A toy robot's left shoulder is a cap in two halves, front and rear, that turns endlessly in the body's side and carries an arm that can be spread outward by 80 degrees; this is the rear half. From the crossing of both axes, with x outward and y backward, the body's wall lies from x −11.2 to −9.6 with a 12.2 mm bore; a notched wheel with a hexagonal bore, 9.5 mm over the corners, sits from x −17.3 to −13.2; the arm's head is 14 mm wide along y with a 5.15 mm bore; and the front half brings its share of the pivot up to y 2, with a pilot for a 2.3 by 12 mm screw. The arm with its load pulls with 0.018 N·m and must stay where it is set, after years of play and some drops; 100,000 are made a year.

Friction has to hold the arm, so the screw must press on the arm and not just close a seam. The halves therefore touch only along the stub in the body; further out this half is cut back by 0.2 mm. The screw pulls its boss, which stands 0.2 mm proud of the slot's side, onto the arm's head.

A 5 mm pin reaches inward to y 2.2 and carries the arm's bore, with the screw running through it. The screw's head sits in a well whose floor lies 1.5 mm outside the arm's head.

The stub is half of a 12 mm tube. Its 15.4 mm flange lies behind the body's wall and keeps the arm from being pulled out, and it ends in half a hexagon for the notched wheel. The slot is open outward and downward for the spread. In ABS with 1.5 mm walls, split through the axis, the half leaves a two-plate injection mould without slides.

The part in build123d (millimetres):

```python
"""Left shoulder rear."""

import math
from functools import cache
from build123d import *

WALL = 1.6
THIN_WALL = 1.2
DRAFT = 1
LEAST_DRAFT = 0.7
SHUT_DRAFT = 3  # degrees on the edges of a notch, where the halves of a mould shut on each other
X, Y, Z = Vector(1, 0, 0), Vector(0, 1, 0), Vector(0, 0, 1)
FRONT = Plane.XZ  # sketches in x and z, extruded toward the robot's front
SIDE = Plane.YZ  # sketches in y and z, extruded toward its left
CAP = [(-10.5, -12, 12, -14.2, 10, 1, 4, 2.6), (-5.5, -12.7, 12.7, -14.5, 10.7, 1, 4, 2.6), (0, -12.8, 12.8, -14.1, 10.5, 1, 4, 2.6), (4.5, -12.4, 12.4, -12.7, 9.2, 0.5, 3.8, 2.6),
       (8, -11.4, 11.4, -10.2, 6.6, -0.5, 3.4, 2.7), (10.1, -9.4, 9.4, -7.4, 3.2, -2, 3, 2.8), (10.9, -6, 6, -5, 0, -2.5, 2.5, 2.5)]
SHOULDER_X = 41.6
PILOT_D = 1.84
CLEAR_D = 2.5
HEAD_ROOM_D = 4.8
TUBE_D = HEAD_ROOM_D + 2 * THIN_WALL
SOCKET_X = 32
ARM_HALF_X = 6.3
ARM_HALF_Y = 7
PIVOT_D = 5
SQUEEZE = 0.2  # the cap's seam stays open, so that its screw presses on the arm
CAP_FACE_X = SOCKET_X + 0.2 - SHOULDER_X
STUB_D, STUB_FLANGE_D, STUB_HEX = 12, 15.4, 4.8
STAR_X = (24.3, 28.4)


def slope(degrees):
    return math.tan(math.radians(degrees))


def section(station, u0, u1, v0, v1, widest, low, high, seam):
    """One closed outline. Its fullness is 2 for an ellipse and 5 for nearly a rectangle; it stays curved at its widest line, where a mould parts."""
    points = []
    for k in range(28):
        s, c = seam * math.sin(k * math.tau / 28), seam * math.cos(k * math.tau / 28)
        full, depth = (high, v1 - widest) if c > 0 else (low, widest - v0)
        bend, reach = 2 + (full - 2) * 0.4, 1.0
        for _ in range(30):
            reach /= (abs(reach * s) ** full + abs(reach * c) ** bend) ** (1 / full)
        points.append(Vector((u0 + u1) / 2 + (u1 - u0) / 2 * reach * s, widest + depth * reach * c, station))
    return Wire([Edge.make_spline(points, periodic=True, parameters=list(range(29)))])


def skin(rows, wall=0.0, at=Plane.XY, ends=(1, 1), seam=1):
    """A smooth solid through the sections; with a wall, the room inside it. An end that is 0 keeps its station; the surface closes on the side that seam names."""
    columns = list(zip(*rows))
    spans = [(rows[0][0], rows[-1][0], *ends), (min(columns[1]), max(columns[2]), 1, 1), (min(columns[3]), max(columns[4]), 1, 1)]

    def inside(value, low, high, first, last):
        return value + wall * (first * (high - value) - last * (value - low)) / (high - low)

    return Solid.make_loft([at * section(*(inside(v, *spans[k]) for v, k in zip(row, (0, 1, 1, 2, 2))), *row[5:], seam) for row in rows])


def peg(start, way, d, length, draft=DRAFT):
    """A post or core pin, d across at its start, that narrows along its way; with a negative draft it widens."""
    plane = Plane(Vector(start), x_dir=way.cross(Vector(3, 4, 6)), z_dir=way)
    return Solid.make_cone(d / 2, d / 2 - length * slope(draft), length, plane) if draft else Solid.make_cylinder(d / 2, length, plane)


def pilot(start, way, depth):
    """The hole in which a screw forms its thread."""
    return peg(start, way, PILOT_D, depth, LEAST_DRAFT)


def faceted(rings):
    """A solid with flat sides through polygons of as many corners each."""
    sides = [[a[k - 1], a[k], b[k], b[k - 1]] for a, b in zip(rings, rings[1:]) for k in range(len(a))]
    return Solid(Shell([Face(Wire.make_polygon(corners)) for corners in (rings[0], rings[-1], *sides)])).fix()


def grown(points, by):
    """A polygon with its sides moved outward."""
    turn = math.copysign(by, by * sum(a[0] * b[1] - a[1] * b[0] for a, b in zip(points, [*points[1:], points[0]])))
    corners, moved = [Vector(u, v) for u, v in points], []
    for before, corner, after in zip([corners[-1], *corners], corners, [*corners[1:], corners[0]]):
        a, b = (corner - before).cross(Z).normalized(), (after - corner).cross(Z).normalized()
        moved.append(tuple(corner + (a + b) * (turn / (1 + a.dot(b))))[:2])
    return moved


def prism(points, plane, length, draft=0.0):
    """A polygon pushed along its plane's normal (against it for a negative length), narrowing by the draft."""
    rings = (points, 0), (grown(points, -abs(length) * slope(draft)), length)
    return faceted([[plane.from_local_coords((u, v, w)) for u, v in ring] for ring, w in rings])


def rib(u0, u1, v0, v1, plane, length, draft=DRAFT):
    return prism([(u0, v0), (u1, v0), (u1, v1), (u0, v1)], plane, length, draft)


def block(x0, x1, y0, y1, z0, z1):
    return Solid.make_box(abs(x1 - x0), abs(y1 - y0), abs(z1 - z0), Plane((min(x0, x1), min(y0, y1), min(z0, z1))))


def turned(profile, origin=(0, 0, 0), way=Z):
    """A profile of (station, radius) revolved about the line through origin. A third number rounds that corner."""
    origin, out = Vector(origin), -Z if abs(way.Z) < 0.5 else X
    corners = [(origin + way * s + out * r, fillets) for s, r, *fillets in profile]
    face = Face(Wire.make_polygon([corner for corner, _ in corners]))
    for corner, fillets in corners:
        if fillets:
            face = face.fillet_2d(*fillets, face.vertices().sort_by_distance(corner)[:1])
    return Solid.revolve(face, 360, Axis(origin, way))


def at_y(y):
    return FRONT.offset(-y)


def at_x(x):
    return SIDE.offset(x)


def at_z(z):
    return Plane.XY.offset(z)


def cap_skin(wall=0.0):
    face = CAP_FACE_X + wall
    return skin(CAP, wall, SIDE) & prism([(20, -20), (face + 0.25, -20), (face, 0), (face + 0.25, 20), (20, 20)], at_z(-20), 40)


def arm_slot(side):
    return rib(-ARM_HALF_X - 0.05, 20, -20, 4.8, at_y(side * (ARM_HALF_Y + 0.2)), side * 9, -SHUT_DRAFT)


def cap_seam(side):
    """The halves meet along the stub only."""
    return [block(CAP_FACE_X - 0.4, 30, -1, SQUEEZE, -30, 30)] if side > 0 else []


def shoulder_half(side):
    """Half a shoulder cap with half its stub, about the spread pivot; side is -1 at the front."""
    flange = SOCKET_X - WALL - 0.2 - SHOULDER_X
    stub = [(CAP_FACE_X + 1, 0), (CAP_FACE_X + 1, STUB_D / 2), (flange, STUB_D / 2), (flange - 0.15, STUB_FLANGE_D / 2), (flange - 1.2, STUB_FLANGE_D / 2), (flange - 1.8, 0)]
    hollow = [(-7, 0), (-7, STUB_D / 2 - WALL), (flange, STUB_D / 2 - WALL), (flange - 1, 2.6), (STAR_X[0] + 1.3 - SHOULDER_X, 2.6), (STAR_X[0] + 1.3 - SHOULDER_X, 0)]
    if side < 0:
        boss = turned([(-ARM_HALF_Y, 3.6), (-ARM_HALF_Y, 4.7), (-14, 4.8), (-14, 3.5)], way=Y), peg((0, -14, 0), Y, PIVOT_D + 0.16, 13, LEAST_DRAFT)
    else:
        boss = peg((0, ARM_HALF_Y, 0), Y, TUBE_D + 0.6, 7, -DRAFT),
    with BuildPart() as cap:
        add(cap_skin())
        add(turned(stub, way=X))
        with BuildSketch(at_x(STAR_X[0] - SHOULDER_X)):
            RegularPolygon(STUB_HEX, 6, rotation=30)
        extrude(amount=5)
        add(prism([(-20, -8), (STAR_X[0] - SHOULDER_X + 0.1, -8), (STAR_X[0] - SHOULDER_X, 0), (STAR_X[0] - SHOULDER_X + 0.1, 8), (-20, 8)], at_z(-8), 16), mode=Mode.SUBTRACT)
        add([cap_skin(1.5), turned(hollow, way=X)], mode=Mode.SUBTRACT)
        add(arm_slot(side), mode=Mode.SUBTRACT)
        add([feature & cap_skin(0.7) for feature in boss])
        add([block(-30, 30, 0, -side * 30, -30, 30), *cap_seam(side)], mode=Mode.SUBTRACT)
        if side < 0:
            add(peg((0, -2, 0), Y, PIVOT_D + 0.16 - 24 * slope(LEAST_DRAFT), 4, LEAST_DRAFT))
            add(pilot((0, 2, 0), -Y, 7), mode=Mode.SUBTRACT)
        else:
            add(peg((0, ARM_HALF_Y + 0.2, 0), -Y, PIVOT_D, ARM_HALF_Y - 2, LEAST_DRAFT))
            add([peg((0, 0, 0), Y, CLEAR_D, 10, 0), peg((0, ARM_HALF_Y + 1.5, 0), Y, HEAD_ROOM_D, 7, -DRAFT)], mode=Mode.SUBTRACT)
    return cap.part


@cache
def make_left_shoulder_rear():
    return shoulder_half(1)


result = make_left_shoulder_rear()
```
